- Steadies the round tube of a cart's support leg against a front plate, at two heights 65 mm apart.
- Datum: the tube's axis; x forward, y across.
- Tube: 38 mm diameter, upright.
- Plate: rear face at x = 42, with 5.5 mm holes at y = ±25.
- A counterpart presses on the tube from behind. It has M5 threads at y = ±25 and stays 0.5 mm behind the axis.
- Frame posts stand on both sides, with their inner faces at y = ±45.
- Load: 100 N sideways at the foot, up to 182 mm below the lower place, gives at most 380 N here. The leg's thrust is taken elsewhere.
- Road spray.
- Needed: 20 a year.

The space between tube and plate, 23 mm at its narrowest, has to be filled by something stiff that also centres the tube. One block does both, with a half-round seat at one end and a flat face at the other.

It is milled from 6061-T6, and the seat is part of the outline cut. Its width is 64 mm, so it passes between the posts with 13 mm each side. A height of 15 mm gives 38 × 15 = 570 mm² of seat, and 380 N presses on it with under 1 MPa.

The rear face stops 0.5 mm short of the tube's axis. With the counterpart's 0.5 mm that leaves a 1 mm gap, so the screws close on the tube and not on the blocks.

Two 5.5 mm holes at ±25 mm let long screws run from the plate to the counterpart. Between seat and hole 3.2 mm of metal remains. The block is tumbled and anodised.

The part in CadQuery (millimetres):

```python
"""Leg saddle."""

import cadquery as cq

CLEAR = {3: 3.4, 4: 4.5, 5: 5.5, 6: 6.6, 8: 9.0}
HALF = 10
X_FRONT = 280
TILT_PIVOT = 22
LEG_X = X_FRONT - HALF - TILT_PIVOT
LEG_TUBE = 38
CLAMP_WIDTH = 64
CLAMP_THICK = 15
CLAMP_SCREWS = 50
CLAMP_GAP = 0.5

SADDLE_DEPTH = X_FRONT + HALF - LEG_X
depth = SADDLE_DEPTH
hole = CLEAR[5]

leg = cq.Workplane("XY").circle(LEG_TUBE / 2).extrude(CLAMP_THICK, both=True)
screws = (
    cq.Workplane("YZ")
    .pushPoints([(-CLAMP_SCREWS / 2, 0), (CLAMP_SCREWS / 2, 0)])
    .circle(hole / 2)
    .extrude(60)
)

result = (
    cq.Workplane("XY", origin=(CLAMP_GAP, 0, 0))
    .box(depth - CLAMP_GAP, CLAMP_WIDTH, CLAMP_THICK, centered=(False, True, True))
    .cut(leg)
    .cut(screws)
)
```
